A tracked duct robot has a welded sheet hull. This part closes one side and carries that side's track drive and the inner end of its idler axle. Datum: rear axle, x forward, z up from the floor.

- Hull sheet to join: outer faces at x −40 and 216, underside z 26; lower rear slope from (−40, 50) to (−18, 26), upper one from (−40, 106) to (−13, 121.5); lower front slope from (206, 26) to (216, 36). Deck top z 123.
- Motor sleeve at (0, 65.6): spigot 50 mm, 4 long; four M4 screws on a 66 mm circle, at 45 degrees. Peak torque 7 N m; belt pull up to 226 N, 28 mm outside this part.
- Idler axle tongue, 18 long and 10 high, at z 65.6: its middle slides from x 225 to 240, is drawn forward by an M3 screw and then locked.
- M5 screws: standoffs at x 60 and 165, z 21 and 112; handle at (85, 109) and (140, 109).
- A brush of 180 mm radius turns in this plane about (410, 164).
- Keep 10 mm off the floor.
- 240 a year.

One flat plate can close the hull and hold both axles, so a single cut keeps them in line. I laser-cut it from 5 mm 5052, which welds well, and drill and tap it after welding.

The outline stands 4 mm outside the hull sheet behind, below and in front, and about 3 mm outside its upper rear slope, as a ledge for the weld. Two lugs reach down to z 12 for the lower standoffs, and the rest stays at 22.

In front the plate runs on as a fork with a slot of 33 × 10.3 mm. The slot starts flush with the front wall, at x 216, and leaves the weld no ledge there. A bead outside would block the tongue at the rear of its travel. So I stop the outer bead 3 mm short of the slot, above and below, and close the gap of 16 mm with a bead of 25 mm inside, laid before the deck goes on; it laps the outer one by 4 mm at each end. Metal that melts through is filed flush with the slot's end. The tension screw passes through a 3.2 mm hole in the plate's front edge, with 0.9 mm of metal on each side. A tapped M3 hole from above locks the tongue. The fork ends at x 254 with its corners cut off, which keeps it just outside the brush.

Each sleeve screw carries 7 / 0.033 / 4 = 53 N across and about 70 N from the belt pull, little for M4.

The model, in build123d:

```python
"""Hull side. Carries the motor sleeve, and runs on past the front wall as the idler's fork.

Drawn flat: x runs forward from the rear axle, y is the height above the floor, and z goes through the plate.
"""

import math
from build123d import *

FREE_SHAFT = -0.02
BELT_PITCH = 10
BELT_TEETH = 86
WHEEL_TEETH = 39
BELT_CORE = 2
BELT_TOOTH_H = 2.5
PITCH_R = WHEEL_TEETH * BELT_PITCH / math.tau
WHEELBASE = (BELT_TEETH - WHEEL_TEETH) * BELT_PITCH / 2
AXLE_Z = PITCH_R + BELT_CORE / 2 + BELT_TOOTH_H
DRIVE_BEARING, IDLER_BEARING = (50, 65, 7), (12, 28, 8)  # 6810 and 6001, two in each wheel
SLEEVE_PCD = 66
SLEEVE_OUT = [(50, 4), (78, 5), (54.5, 8), (DRIVE_BEARING[0] + FREE_SHAFT, 26)]
AXLE_AF = 10
AXLE_OUT = [(18, 5.5), (28, 4), (16, 9), (IDLER_BEARING[0] + FREE_SHAFT, 44.5)]
IDLER_TRAVEL, FORK_X, FORK_Z, TENSION_HOLE = (-10, 5), 254, (49, 82), 3.2
LOCK_X = WHEELBASE + sum(IDLER_TRAVEL) / 2
STANDOFFS = [(x, z) for z in (21, 112) for x in (60, 165)]
HULL_T = 5
DECK_Z = 123
SIDE_OUTLINE = [(-44, 108), (-44, 48), (-20, 22), (42, 22), (51, 12), (69, 12), (78, 22), (147, 22), (156, 12), (174, 12), (183, 22), (211, 22), (228, FORK_Z[0]), (242, FORK_Z[0]), (FORK_X, 57),
                (FORK_X, 74), (242, FORK_Z[1]), (224, FORK_Z[1]), (220, 94), (220, DECK_Z), (-16, DECK_Z)]  # the fork is short, to clear the bristles
HANDLE_SCREWS = [(85, 109), (140, 109)]
DOWN = (Align.CENTER, Align.CENTER, Align.MAX)


def polar(r, degrees):
    return r * math.cos(math.radians(degrees)), r * math.sin(math.radians(degrees))


def face_at(origin, normal):
    return Plane(origin, z_dir=normal).location


def drill(d, depth):
    Cylinder(d / 2, depth, align=DOWN, mode=Mode.SUBTRACT)


SLEEVE_HOLES = [polar(SLEEVE_PCD / 2, 45 + 90 * k) for k in range(4)]

with BuildPart() as side:
    with BuildSketch() as plate:
        Polygon(*SIDE_OUTLINE, align=None)
        fillet(plate.vertices(), 4)
        with Locations((0, AXLE_Z)):
            Circle(SLEEVE_OUT[0][0] / 2 + 0.15, mode=Mode.SUBTRACT)
        with Locations((LOCK_X, AXLE_Z)):  # starts flush with the front wall, which is welded from inside here
            RectangleRounded(IDLER_TRAVEL[1] - IDLER_TRAVEL[0] + AXLE_OUT[0][0], AXLE_AF + 0.3, 2, mode=Mode.SUBTRACT)
    extrude(amount=HULL_T)
    for m, places in ((4, [(x, AXLE_Z + z) for x, z in SLEEVE_HOLES]), (5, HANDLE_SCREWS + STANDOFFS)):
        with Locations(*places):
            Hole(m / 2)
    with Locations(face_at((FORK_X, AXLE_Z, HULL_T / 2), (1, 0, 0))):
        drill(TENSION_HOLE, FORK_X - WHEELBASE)
    with Locations(face_at((LOCK_X, FORK_Z[1], HULL_T / 2), (0, 1, 0))):
        drill(3, FORK_Z[1] - AXLE_Z)

result = side.part
```
